Under the flat lid of a drone-carried instrument box hangs a battery pack, 37 × 68 × 19 mm and 98 g, which this part has to hold through flight and landing. It is fixed by two M3 × 6 screws through the 1 mm lid, 46 mm apart across the middle of the pack's width; a foam pad 3 mm thick on the lid is to be squeezed to 2 mm, and two leads leave the middle of one 37 mm end at half its height. The pack warms a little in use, mass counts, and twenty cradles are needed a year.

An open basket holds the pack against the foam, which takes up its tolerances and stops rattling. Inside it measures 38 × 69 × 21 mm: 0.5 mm free on each side, and 19 + 2 mm deep, so the lid's screws set the squeeze.

Walls and floor are 1.5 mm. Windows in the floor and all four sides leave a frame with 5 mm edges and 10 mm middle ribs. They save mass and let air reach the pack. A notch 14 mm wide runs from the rim into one end window, so the pack drops in with its leads attached.

The screws land in two 8.4 mm posts merged with the long sides. Each has a 4 mm hole, 6 mm deep, for a brass insert, so the screws can be undone without wearing a thread in the nylon. There is 2 mm of nylon between insert and pack.

Printing in PA12 makes the basket in one piece without a mould.

The model, in CadQuery:

```python
"""Pack cradle. An open basket. Its rim, at z = 0, lies against the lid."""

import cadquery as cq

INSERT_D, INSERT_L = 4, 4       # brass heat-set insert M3x4
PACK = (37, 68, 19)
PACK_PLAY = 0.5
CRADLE_WALL = 1.5
CRADLE_SCREWS = 46
CRADLE_RIB = 5
PAD_SQUEEZED = 2

wide, long, deep = PACK[0] + 2 * PACK_PLAY, PACK[1] + 2 * PACK_PLAY, PACK[2] + PAD_SQUEEZED
posts = [(-CRADLE_SCREWS / 2, 0), (CRADLE_SCREWS / 2, 0)]
window = long / 2 - 2 * CRADLE_RIB

pocket = cq.Workplane("XY").rect(wide, long).extrude(-deep)
floor_windows = (
    cq.Workplane("XY")
    .rarray(1, long / 2, 1, 2)
    .rect(wide - 2 * CRADLE_RIB, window)
    .extrude(-deep - CRADLE_WALL)
    .edges("|Z")
    .fillet(4)
)
side_windows = (
    cq.Workplane("YZ", origin=(0, 0, -deep / 2))
    .rarray(long / 2, 1, 2, 1)
    .rect(window, deep - 2 * CRADLE_RIB)
    .extrude(wide, both=True)
    .edges("|X")
    .fillet(4)
)
end_windows = (
    cq.Workplane("XZ", origin=(0, 0, -deep / 2))
    .rect(wide - 2 * CRADLE_RIB, deep - 2 * CRADLE_RIB)
    .extrude(long, both=True)
    .edges("|Y")
    .fillet(4)
)
# the leads' notch
notch = (
    cq.Workplane("XY", origin=(0, long / 2, 0))
    .rect(14, 4 * CRADLE_WALL)
    .extrude(-deep / 2)
)

result = (
    cq.Workplane("XY")
    .rect(wide + 2 * CRADLE_WALL, long + 2 * CRADLE_WALL)
    .extrude(-deep - CRADLE_WALL)
    .edges("|Z")
    .fillet(2)
    .pushPoints(posts)
    .circle((2 * INSERT_D + 0.4) / 2)
    .extrude(-deep - CRADLE_WALL)
    .cut(pocket)
    .cut(floor_windows)
    .cut(side_windows)
    .cut(end_windows)
    .cut(notch)
    .pushPoints(posts)
    .hole(INSERT_D, INSERT_L + 2)
)
```
